Four long bolts hold an electric motor together, and I'd like you to design them. Each one pulls the rear shield and the aluminium frame against an iron bracket at the pump end.

Measured from the bracket's joint face toward the rear, the frame reaches to 181 mm and the shield's lug to 190.5 mm. A 1.6 mm washer lies on the lug. The lug's hole is Ø6.6. In the bracket an M6 thread runs 15 mm deep from the joint face; nothing should stand out at its far end. Beside the frame the bolt has a free way of Ø8, and at the lug there is room for a Ø16 socket.

Tightened to 6 N·m, each bolt pulls 5 kN. The frame grows more than steel when the motor warms up, and I estimate 8 kN then. The motor gets splashed. Yearly need: 24,000.

The length follows from the stack. From washer to bracket it is 192.1 mm, so a 205 mm bolt has 12.9 mm in the iron, over twice its diameter, and ends 2.1 mm short of the far side. The thread is 20 mm long and so begins 7 mm before the joint.

The bolt is cold headed from 23MnB4, with a 10 mm hexagon that suits the socket's room. Its M6 thread is rolled up from the plain Ø5.3 shank, so no metal is cut away.

That thin shank also helps when the frame warms up. At 5 kN it stretches by 5,000 × 185 / (22 × 206,000) = 0.2 mm, so 0.1 mm of extra growth adds no more than 2.5 kN. A thicker one would be stiffer and gain more.

The thread is the weakest section: 8,000 / 20.1 = 400 MPa when hot. The bolt is quenched and tempered to class 8.8, which yields at 640 MPa, and coated against the splashing.

CAD program (OpenSCAD, mm):

```openscad
// Tie bolt. A long M6 bolt whose thread is rolled up from the plain shank; its head bears on z = 0.

$fn = 96;

TIE_THREAD = 6;
TIE_L = 205;
TIE_SHANK_D = 5.3;
TIE_THREAD_L = 20;
HEX_HEAD = [10, 4];  // ISO 4017, M6: across flats, height

eps = 0.01;

// A hexagon on z = 0 with its corners turned off at the top.
module hexagon(flats, height) {
    corner = flats / sqrt(3);
    drop = 0.8 * (corner + 0.1 - flats / 2);
    intersection() {
        linear_extrude(height + eps)
            circle(r = corner, $fn = 6);
        rotate_extrude()
            polygon([
                [0, 0],
                [corner + 0.1, 0],
                [corner + 0.1, height - drop],
                [flats / 2 - 0.05, height],
                [0, height]
            ]);
    }
}

union() {
    hexagon(HEX_HEAD[0], HEX_HEAD[1]);
    translate([0, 0, -TIE_L]) {
        cylinder(d = TIE_SHANK_D, h = TIE_L + eps);
        cylinder(d = TIE_THREAD, h = TIE_THREAD_L);
    }
}
```
